The contact bumper of a driverless vehicle needs a stiff backbone between its two sprung rods and its rubber nose. Measure from the middle of the backbone's top front edge.

- Rods: flat undersides at height 0, each with a vertical M8 pivot, 294 mm left and right and 19 mm back. Each rod moves 50 mm by itself, so a knock at one end skews the bumper.
- Nose: 1,200 mm long, 32 mm high, flat back, top at 0; M5 screws at ±190 and ±570 mm, 16 mm down.
- Room: 53 mm back from the front, 40 mm down. Farther back, the heads of two frame screws, 13 mm wide, stand at ±565 mm, centred 4 mm up; their faces are 121 mm back.
- Force: up to 95 N a rod, or 62 N at one end of the nose.
- It must be light, so that it yields quickly. It need not bear a foot.
- Indoor use. Quantity 60 a year, two a vehicle.

One face must lie under the rods and another must back the nose, which makes an angle section. A 50 × 32 × 3 mm aluminium angle, 6063-T6, is sawn to 1,200 mm and weighs 237 mm² × 1,200 mm × 2.7 g/cm³ = 0.77 kg. The 32 mm leg matches the nose. The 50 mm leg lies flat, where it is stiff against a push from the front.

A 62 N knock at the end acts 306 mm beyond the rod. It bends the bar with 19 N·m. An angle pushed along one leg also bends across it, so the stress is about 14 MPa.

When one rod is fully in and the other out, the distance between pivots grows from 588 to 590.1 mm. Two round holes would bind. One is therefore a 9 mm hole and the other a 9 mm slot with 3 mm of travel each way. Four 5.5 mm holes take the nose's screws.

A flat leg 50 mm wide from end to end does not let a rod go fully in by itself. With the other rod out, its rear edge meets the head of the frame screw at that end after about 48 mm of the 50. The flat leg is therefore narrowed from 50 to 44 mm over the last 50 mm at both ends, which leaves 3 mm of air.

CAD program (FreeCAD, mm):

```python
"""Bumper bar. An angle, upside down; its outer corner is the x axis."""

import FreeCAD as App
import Part
from FreeCAD import Vector

RIGHT = Vector(1, 0, 0)
AFT = Vector(0, 1, 0)
UP = Vector(0, 0, 1)
CLEAR = {3: 3.4, 4: 4.5, 5: 5.5, 6: 6.6, 8: 9, 10: 11, 12: 13}  # clearance holes
ROD_X = 294
BUMPER_STROKE = 50
GUIDE_FLANGE_T = 6
ROD_OUT = GUIDE_FLANGE_T + BUMPER_STROKE
KNUCKLE_PIN = 60
BAR_L, BAR_W, BAR_H, BAR_T, BAR_FACE = 1200, 50, 32, 3, 135
BAR_SLOT = 6
BAR_END_L, BAR_END_W = 50, 44  # the flat leg is narrower at both ends, to pass the frame's screws when the bar is skewed
NOSE_SCREWS_X = (-570, -190, 190, 570)


def holes(d, points, way, depth):
    return [Part.makeCylinder(d / 2, depth, Vector(*p), way) for p in points]


def slot(width, travel, point, depth):
    x, y = point
    r, h = width / 2, travel / 2
    a, b = Vector(x - h, y - r, 0), Vector(x + h, y - r, 0)
    c, d = Vector(x + h, y + r, 0), Vector(x - h, y + r, 0)
    outline = Part.Wire([
        Part.LineSegment(a, b).toShape(),
        Part.Arc(b, Vector(x + h + r, y, 0), c).toShape(),
        Part.LineSegment(c, d).toShape(),
        Part.Arc(d, Vector(x - h - r, y, 0), a).toShape(),
    ])
    return Part.Face(outline).extrude(UP * depth)


def plate(corners, t, way):
    """A flat outline, t thick along the given way."""
    return Part.Face(Part.makePolygon(corners + corners[:1])).extrude(way * t)


BAR_PIN_Y = BAR_FACE - ROD_OUT - KNUCKLE_PIN

profile = [(0, 0), (BAR_W, 0), (BAR_W, BAR_T), (BAR_T, BAR_T), (BAR_T, BAR_H), (0, BAR_H)]
bar = plate([Vector(-BAR_L / 2, y, z) for y, z in profile], BAR_L, RIGHT)

cuts = holes(CLEAR[8], [(-ROD_X, BAR_PIN_Y, 0)], UP, BAR_T)
cuts.append(slot(CLEAR[8], BAR_SLOT, (ROD_X, BAR_PIN_Y), BAR_T))
cuts += holes(CLEAR[5], [(x, 0, BAR_H / 2) for x in NOSE_SCREWS_X], AFT, BAR_T)
for x in (-BAR_L / 2, BAR_L / 2 - BAR_END_L):
    cuts.append(Part.makeBox(BAR_END_L, BAR_W - BAR_END_W, BAR_T, Vector(x, BAR_END_W, 0)))

result = bar.cut(cuts).removeSplitter()
Part.show(result)
```
